- Job: gives the front edge of a truck's removable side covers something to screw to.
- It is needed in three places: high on the right, high on the left and low on the left. The covers are 3 mm sheet.
- Datum: the rear face of the body's steel front wall, and the inner face of the cover.
- At each place two M6 × 10 screws come through the cover, 20 behind the wall and 270 apart, one above the other.
- Room: 17 inward from the cover before the battery, and 97 rearward before a guard post. At the upper places the wall ends 30 above the top screw.
- Load: the cover's weight with what is mounted on it, up to about 12 kg, and knocks. Covers come off for service, so the threads must last.
- 600 a year.

The screw spacing is the same in all three places, so one part can serve them all. It is a flat strip of S235, laser-cut and welded by its long edge to the front wall.

Thickness follows from the screw. An M6 × 10 passes 3 mm of cover and has 7 mm left; an 8 mm strip takes all of it, and the tip doesn't stand out towards the battery. It also leaves 9 mm to the battery.

The strip is 40 mm wide, which puts the thread in its middle, 20 mm from either edge. It is 330 mm long, with each hole 30 mm from its end, so at the upper places it finishes level with the wall. It is symmetrical, so it can't be welded in the wrong way round.

The model, in FreeCAD:

```python
"""Panel strip, standing on z = 0, with x = 0 in the middle of its thickness.

y runs rearward from the truck's front load wheel axle, so the front wall's rear face lies at y = 983.
"""

import FreeCAD as App
import Part
from FreeCAD import Vector

BODY_FRONT = 975
BODY_TOP = 1200
FRONT_T = 8
STRIP_T = 8
PILLAR_Y = (1320, 1380)
HOUSING_SCREWS = [(y, z) for y in (1003, 1335) for z in (900, 1170)]
PANEL_STRIP_Z = (870, 300)


def make_panel_strip():
    front = BODY_FRONT + FRONT_T
    strip = Part.makeBox(STRIP_T, 40, BODY_TOP - PANEL_STRIP_Z[0], Vector(-STRIP_T / 2, front, 0))
    holes = [
        Part.makeCylinder(6 / 2, STRIP_T, Vector(-STRIP_T / 2, y, z - PANEL_STRIP_Z[0]), Vector(1, 0, 0))
        for y, z in HOUSING_SCREWS
        if y < PILLAR_Y[0]
    ]
    return strip.cut(holes)


result = make_panel_strip()
Part.show(result)
```
